Job: keep a rotary table from lifting off its body, while turning with it. The part sits under the body, on the end of the table's spindle.

Heights are from the underside of the body's lip, which the part must catch.

- Lip: 28 mm bore. Below it is a recess 48 mm across and 5 mm deep, open to the sole, which must stay clear.
- Bearing inner ring: lower face 3 mm above the datum, bore 15 mm, outside 20.4 mm. The outer ring, from 20.6 mm, must not be touched.
- A shim ring 14 x 20 mm, nominally 0.3 thick, goes between part and inner ring to set the play at 0.05 mm.
- Spindle: M6 thread, end face 0.5 mm inside the ring. The screw is an M6 x 20 countersunk.
- Pull: 150 N. Greased.
- 1,500 needed yearly.

The part is a disc that catches the lip and a boss that reaches up to the bearing, so it is one simple turning in free-cutting steel.

The disc is 44 mm across and 4 mm thick. It overlaps the 28 mm lip by 8 mm all round and clears the recess by 2 mm. With 0.05 mm of play above, its underside stays 0.95 mm inside the sole.

The boss is 19 mm across, so it passes the lip and presses only on the inner ring. Its top is 6.75 mm above the underside: 4 for the disc, 0.05 play, and 3 to the ring, less 0.3 for the shim. Changing the shim changes the play directly. A 13.9 mm step, 0.5 mm high, centres the shim during assembly and ends inside the bearing's bore, short of the spindle.

The countersink is 13.44 mm across, so the screw's head lies flush and nothing stands out of the sole. It is 3.4 mm deep, within the disc, and the boss above adds metal behind it.

The model, in CadQuery:

```python
"""Flange. The origin is on its underside; the boss clamps the shim and the bearing's inner ring."""

import cadquery as cq

PLAY = 0.05
EDGE = 0.5
BEARING_Z = -33
RECESS_Z = -36
FLANGE_D, FLANGE_T, FLANGE_BOSS, SINK_D = 44, 4, 19, 13.44
END_SHIM_D = 14
END_SHIM_T = 0.3
FLANGE_H = BEARING_Z - END_SHIM_T - RECESS_Z + PLAY + FLANGE_T

flange = (
    cq.Workplane("XY")
    .circle(FLANGE_D / 2)
    .extrude(FLANGE_T)
    .faces(">Z")
    .workplane()
    .circle(FLANGE_BOSS / 2)
    .extrude(FLANGE_H - FLANGE_T)
    .faces(">Z")
    .workplane()
    .circle(END_SHIM_D / 2 - PLAY)
    .extrude(EDGE)
    .faces("<Z")
    .workplane()
    .cskHole(6.6, SINK_D, 90)
)

result = flange
```
